This is one side wall of the control box on a labelling unit, and it does more than close the box. The box's back is a 10 mm plate that rises above it and carries an air cylinder. The cylinder pushes that plate up with 120 N, 19 mm in front of the plate's middle, and the wall must brace it to the base.

The wall stands on a 10 mm base plate with its rear edge against the back. A front cover closes the box 75 mm ahead of the back, and a lid lies 160 mm above the base. All four neighbours will be drilled to suit your wall. It must go back to the same place after service. Outside the wall, a moving pad passes 6 mm away. Inside, a circuit board's edge lies 13 mm from the wall's outer face. We build 100 a year.

All four neighbours meet this wall on its edges, so the edges have to hold threads, and that sets the thickness. At 10 mm there is sound metal on each side of an M4 thread or a 4 mm dowel, and the board keeps 3 mm of clearance. A folded sheet would need flanges, and would brace the back less stiffly.

The outline is a plain 75 x 160 mm rectangle, laser cut from 6061. Two edges are then milled, and all holes are made in a jig.

Two M4 threads and two dowel holes in the foot fix and locate the wall on the base. Two M4 threads in the rear edge, 76 and 143 mm up, tie it to the back, so the wall works as a gusset over nearly its full height. The cylinder's 120 N x 19 mm is only 2.3 N m. The cover takes two M4 threads and the lid two M3. The faces stay free of holes.

The part in build123d (millimetres):

```python
"""Inner wall. z = 0 is the top of the base plate; the wall meets the back at y = -55 and the cover at y = -130."""

from build123d import *

Y = Vector(0, 1, 0)
Z = Vector(0, 0, 1)
CUT = Mode.SUBTRACT
PITCH = {3: 0.5, 4: 0.7, 5: 0.8, 6: 1, 8: 1.25, 12: 1.5, 16: 1.5}
LEAD_IN = 0.5
DOWEL, DOWEL_GRIP = 4, 6  # ISO 2338 4x12, half in each piece
BOX_Y = (-130, -45)
BOX_H = 160
BOX_WALL = 10
WALL_BOLTS_Y, COVER_SCREWS_Z, LID_SCREWS_Y = (-118, -86), (20, 141), (-122, -60)
WALL_DOWELS_Y, BACK_SCREWS_Z = (-102, -70), (76, 143)
TAMP_Y = -69
BLOCK_T = 28


def block(xs, ys, zs, mode=Mode.ADD):
    with Locations((sum(xs) / 2, sum(ys) / 2, sum(zs) / 2)):
        Box(abs(xs[1] - xs[0]), abs(ys[1] - ys[0]), abs(zs[1] - zs[0]), mode=mode)


def seat(point, way):
    """A place at that point whose z points that way."""
    return Plane(origin=point, z_dir=way).location


def turned(profile, points=((0, 0, 0),), way=Z, mode=Mode.ADD):
    """Revolves (diameter, height) pairs about an axis through each point."""
    half = Face(Wire.make_polygon([(d / 2, 0, h) for d, h in profile]))
    body = Solid.revolve(half, 360, Axis.Z)
    add([seat(p, way) * body for p in points], mode=mode)


def drill(points, way, d, deep, sink=0, point=False):
    """Holes from these points; sink is the diameter of a 90 degree countersink or lead-in."""
    mouth = [(sink, 0), (d, (sink - d) / 2)] if sink else [(d, 0)]
    turned([(0, 0), *mouth, (d, deep), (0, deep + 0.3 * d * point)], points, way, CUT)


def tap(points, way, size, deep):
    """Blind tapped holes: the tap drill goes three pitches past the thread."""
    core, end = round(size - PITCH[size], 1), deep + 3 * PITCH[size]
    turned([(0, 0), (size, 0), (size, deep), (core, deep), (core, end), (0, end + 0.3 * core)], points, way, CUT)


def dowel_holes(points, way, deep=DOWEL_GRIP + 1.5):
    drill(points, way, DOWEL, deep, sink=DOWEL + 2 * LEAD_IN, point=True)


def pair(centre, apart):
    return (centre - apart / 2, centre + apart / 2)


BRACKET_Y = (TAMP_Y + BLOCK_T / 2, BOX_Y[1])


def box_wall():
    """A side of the box about its middle plane, with the holes in its edges."""
    block(pair(0, BOX_WALL), (BOX_Y[0], BRACKET_Y[0]), (0, BOX_H))
    tap([(0, BRACKET_Y[0], z) for z in BACK_SCREWS_Z], -Y, 4, 12)
    tap([(0, y, 0) for y in WALL_BOLTS_Y], Z, 4, 12)
    dowel_holes([(0, y, 0) for y in WALL_DOWELS_Y], Z)
    tap([(0, BOX_Y[0], z) for z in COVER_SCREWS_Z], Y, 4, 9.5)
    tap([(0, y, BOX_H) for y in LID_SCREWS_Y], -Z, 3, 7)


with BuildPart() as wall:
    box_wall()

result = wall.part
```
